We need the member that joins two parallel cross tubes of a wheeled machine's frame, one on each side. Take the first tube's facing side as y = 0 and the machine's middle as x = 0. The second tube's face is at y = 249.6 mm. Your centre line meets the first face at x = 265 and the second at x = 335, following the body's flank. Both cross tubes are 38.1 mm high; a flat floor lies on their tops, and nothing may stand above or below them. Two 16 mm round bosses for the body's screws join your outer side at y = 12 and y = 192, near mid-height. The worst load is lifting the machine by its nose: 107 N m of vertical bending at the second tube. It lives outdoors among wet grass and paint. Quantity: 600 a year.

The centre line runs 70 mm sideways over 249.6 mm, so the rail lies at 15.7 degrees and both ends take the same mitre. That suits a saw: one angle, one length, and the same piece turned over serves the other side.

I use S235 box tube, 25.4 x 38.1 x 1.5 mm, set upright. Its height matches the cross tubes, so the top stays flush under the floor. The section modulus is about 1.8 cm³, and 107 N m gives 59 MPa, about a quarter of yield. The flat outer side gives the bosses a plain face to weld to, so the rail needs no holes. The length on the centre line is 259 mm. It is powder coated after welding, together with the frame.

The part in CadQuery (millimetres):

```python
"""Flank rail. Runs along the shell's flank.

The origin is in the rail's middle, at x = 300, y = 124.8 in the brief and at half the tube's height.
Here x runs along the rail toward the second cross tube, the outer side faces -y, and z is up.
The cross tubes and the shell's corners below count y from the drive axle, which is at y = 490.3 in the brief.
"""

import math
import cadquery as cq

TUBE_W, TUBE_H, TUBE_WALL, TUBE_R = 25.4, 38.1, 1.5, 3
MID_CROSS_Y = -228
CASTOR_CROSS_Y = -503
FLANK_RAIL_Y = (CASTOR_CROSS_Y + TUBE_W / 2, MID_CROSS_Y - TUBE_W / 2)
SHELL_PLAN = [(0, -711), (228, -711), (271, -615), (383, -216), (346, 184), (189, 275), (0, 275)]  # corners at the hem


def span(ends):
    return ends[1] - ends[0]


def box_tube(length, width=TUBE_W, height=TUBE_H):
    """Frame tube along x."""
    outer = cq.Workplane("XY").box(length, width, height).edges("|X").fillet(TUBE_R)
    inner = (
        cq.Workplane("XY")
        .box(length, width - 2 * TUBE_WALL, height - 2 * TUBE_WALL)
        .edges("|X")
        .fillet(TUBE_R - TUBE_WALL)
    )
    return outer.cut(inner)


(x0, y0), (x1, y1) = SHELL_PLAN[2:4]
FLANK_ANGLE = math.degrees(math.atan2(x1 - x0, y1 - y0))
reach = span(FLANK_RAIL_Y)
angle = FLANK_ANGLE
height = TUBE_H

length = reach / math.cos(math.radians(angle))
skew = TUBE_W * math.tan(math.radians(angle))  # run of each mitre across two half widths

# plan of the mitred rail, twice the tube's width
plan = (
    cq.Workplane("XY")
    .polyline([
        (-length / 2 + skew, -TUBE_W),
        (length / 2 + skew, -TUBE_W),
        (length / 2 - skew, TUBE_W),
        (-length / 2 - skew, TUBE_W),
    ])
    .close()
    .extrude(height, both=True)
)

result = box_tube(length + TUBE_W, height=height).intersect(plan)
```
